- A pallet wrapper's steel mast is in two lengths and folds forward 75° at the joint for shipping. This part holds one end of the hinge pin on the lower length; two are used.
- Pin: slotted spring pin, 10 mm x 120 mm, lying crosswise and centred on the mast.
- Pin axis: level with the joint, 9 mm in front of the mast's flat front face.
- Between the two parts sits the upper length's eye, 40 mm long, centred and bored 10.5 mm, which must turn freely.
- Load: the upper mast with its drive, about 40 kg, so some 200 N on each part while two people fold it. In use, bolts carry the joint.
- 600 a year.

This hinge moves only for shipping, so a plain steel barrel does. It is turned from S235, welded to the mast's front and coated with it.

With the axis 9 mm off the face, an 18 mm outside just touches the sheet and gives a straight line to weld along. The bore is 10 mm, so the spring pin grips here and turns in the eye, and nothing else has to keep it in. That leaves a 4 mm wall, which is easily welded.

At 40 mm long, each knuckle starts 1 mm beside the eye and covers the pin to its end. Pressure is 200 / (10 x 40) = 0.5 MPa; the length serves the weld and the alignment. Small chamfers at both mouths start the pin.

The part in FreeCAD (millimetres):

```python
"""Hinge knuckle, drawn upright: its bore runs along z from one end at z = 0. On the mast it lies crosswise."""

import FreeCAD as App
import Part
from FreeCAD import Vector

KNUCKLE_D, KNUCKLE_LONG = 18, 40

outside = Part.makeCylinder(KNUCKLE_D / 2, KNUCKLE_LONG)
inside = Part.makeCylinder(10 / 2, KNUCKLE_LONG)
lead = 0.5

knuckle = outside.cut(inside)
rims = [e for e in knuckle.Edges if isinstance(e.Curve, Part.Circle)]

result = knuckle.makeChamfer(lead, rims)
Part.show(result)
```
